I need the piece that ties a six-axis robot arm to its cell's deck. 100 a year.

Take the robot's upright axis as x = y = 0. The deck below has M10 threads, 20 mm deep, at the corners and mid-sides of a 400 mm square. The robot's foot on top is 209 × 207 mm and flat. Its four M10 bolts come down at (±85, ±85) and reach 23 mm below the foot. Two 6 mm pins at (96, 68) and (−96, −68) locate it, each with 14 mm below the foot.

A hard stop with the arm stretched tips the foot with about 560 N m. The deck is free over a 480 mm square. The cell is washed down, and the arm must go back to the same place after a repair.

Two bolt patterns have to meet, 400 mm and 170 mm square, so a flat plate does it: S235, laser cut, 430 mm square with 6 mm corners. That leaves 15 mm from the deck bolts' centres to the edge.

It is 25 mm thick because the foot bolts reach 23 mm down, and their threads then hold over the full length. The tipping load pulls 560 / 0.17 = 3.3 kN on one pair of bolts, 115 mm inside the deck bolts. Across the section there, less its two holes, that bends the steel with 3,300 × 115 / 42,700 = 9 MPa, and S235 this thick yields at 225. The plate lifts there by about 3,300 × 115³ / (3 × 210,000 × 560,000) = 0.014 mm, so stiffness is ample too.

Deck holes are 11 mm, plain. The four M10 threads and two pin holes go right through, so a stuck pin can be driven out from below. The plate must come off the deck for that, and its 11 mm holes let it go back up to 1 mm off, so the robot's place in the cell is then measured again. Threads and pin holes are drilled in a jig, since a laser edge is too rough for a 6 mm locating fit. Zinc plating keeps off rust. The pin holes are reamed to 6 H7 after it, as a drilled hole is too loose for the pins and zinc would narrow a reamed one. That leaves their walls bare, so they are greased against the wash water before the pins go in.

CAD program (CadQuery, mm):

```python
"""Floor plate."""

import cadquery as cq

CLEAR = {3: 3.4, 4: 4.5, 5: 5.5, 6: 6.6, 8: 9, 10: 11}
LEAD = 0.5
PLATE, PLATE_T, PLATE_CORNER, PLATE_BOLTS = 430, 25, 6, 200
FOOT_BOLTS = 170
BASE_PINS = [(96, 68), (-96, -68)]
PIN_D = 6


def deck_bolts():
    return [(x, y) for x in (-PLATE_BOLTS, 0, PLATE_BOLTS) for y in (-PLATE_BOLTS, 0, PLATE_BOLTS) if x or y]


plate = (
    cq.Workplane("XY")
    .box(PLATE, PLATE, PLATE_T, centered=(True, True, False))
    .edges("|Z")
    .fillet(PLATE_CORNER)
    .faces(">Z")
    .workplane(origin=(0, 0, PLATE_T))
    .pushPoints(deck_bolts())
    .hole(CLEAR[10])
    .rarray(FOOT_BOLTS, FOOT_BOLTS, 2, 2)
    .hole(10)
    .pushPoints(BASE_PINS)
    .cskHole(PIN_D, PIN_D + 2 * LEAD, 90)
)

result = plate
```
